- While a punch press shifts its clamps, two air-driven pads hold the sheet. This part is what they press it against.
- Datum: the shop floor for heights, the machine's middle for widths.
- Pads: 40 across, 150 to each side of the middle. Each presses with π/4 x 50² x 0.6 = 1.2 kN.
- The sheet must be held at 890, level with the dies.
- Two table tubes of the welded frame carry the part. Their inner faces lie 270 to each side; they reach from 792 to 872.
- Brush boards lie on the tubes, from 872 to 878, with an opening round each pad of 44 along the feed and 70 across. Round the pads their tufts reach 890, elsewhere 894.
- Clamp jaws pass over at 891, in both directions. The punch tool may push them lower for a moment.
- Sheets may be coated or polished and must not be scratched.
- One per machine, 100 a year.

Two firm spots are needed among soft tufts, so one bar on edge spans the 540 between the tubes and carries a raised land under each pad. It is laser-cut from 20 mm S235 and welded into the frame.

The bar is 59 high and ends at 866, 6 under the brush boards. Each pad pushes 120 from a tube: 1180 N x 120 mm / (20 x 59² / 6) = 12 MPa, and the bar bends by less than 0.1.

The lands rise to 890. They are 70 long at the root and 50 at the crest, so they pass the boards' openings and still back the whole 40 of a pad lengthwise.

Jaws and sheets cross them, so no edge may catch. The crest's ends are rounded to 6. Both long edges get ramps 4 wide and 2 deep, and a jaw pushed down by less than 3 rides up them; a lower one must rise first. The ramps are milled after welding.

The part in FreeCAD (millimetres):

```python
"""Seat bar."""

import FreeCAD as App
import Part
from FreeCAD import Vector

SIDES = -1, 1

PASS_LINE = 890
FRAME_Y = 265
WEB_T = 20
TUBE_W = 40
TUBE_H = 80
TUBE_TOP = 872
TUBE_Z = TUBE_TOP - TUBE_H
HOLD_DOWN_Y = 150
SEAT_BAR_Z = (TUBE_Z + 15, TUBE_TOP - 6, PASS_LINE)
SEAT_LAND = (50, 70)
SEAT_RAMP = (4, 2)  # a jaw that is pressed down rides up onto a land
SHORT_BEARER = (110, 290)


def prism(points, direction):
    """Extrudes the face within points."""
    return Part.Face(Part.makePolygon(points + points[:1])).extrude(direction)


def seat_bar_blank():
    (low, shoulder, top), (crest, root) = SEAT_BAR_Z, SEAT_LAND
    length = 2 * SHORT_BEARER[1] - TUBE_W
    bar = Part.makeBox(WEB_T, length, shoulder - low, Vector(-WEB_T / 2, -length / 2, low))
    land = prism([
        Vector(-WEB_T / 2, -root / 2, shoulder),
        Vector(-WEB_T / 2, root / 2, shoulder),
        Vector(-WEB_T / 2, crest / 2, top),
        Vector(-WEB_T / 2, -crest / 2, top),
    ], Vector(WEB_T, 0, 0))
    crest_edges = [e for e in land.Edges
                   if abs(e.CenterOfMass.z - top) < 1e-3 and abs(e.CenterOfMass.x) < 1e-3]
    land = land.makeFillet(6, crest_edges)
    lands = [land.translated(Vector(0, side * HOLD_DOWN_Y, 0)) for side in SIDES]
    return bar.multiFuse(lands).removeSplitter()


part = seat_bar_blank()
for way in (1, -1):
    x = way * WEB_T / 2
    part = part.cut(prism([
        Vector(x, -FRAME_Y, PASS_LINE),
        Vector(x - way * SEAT_RAMP[0], -FRAME_Y, PASS_LINE),
        Vector(x, -FRAME_Y, PASS_LINE - SEAT_RAMP[1]),
    ], Vector(0, 2 * FRAME_Y, 0)))

result = part
Part.show(result)
```
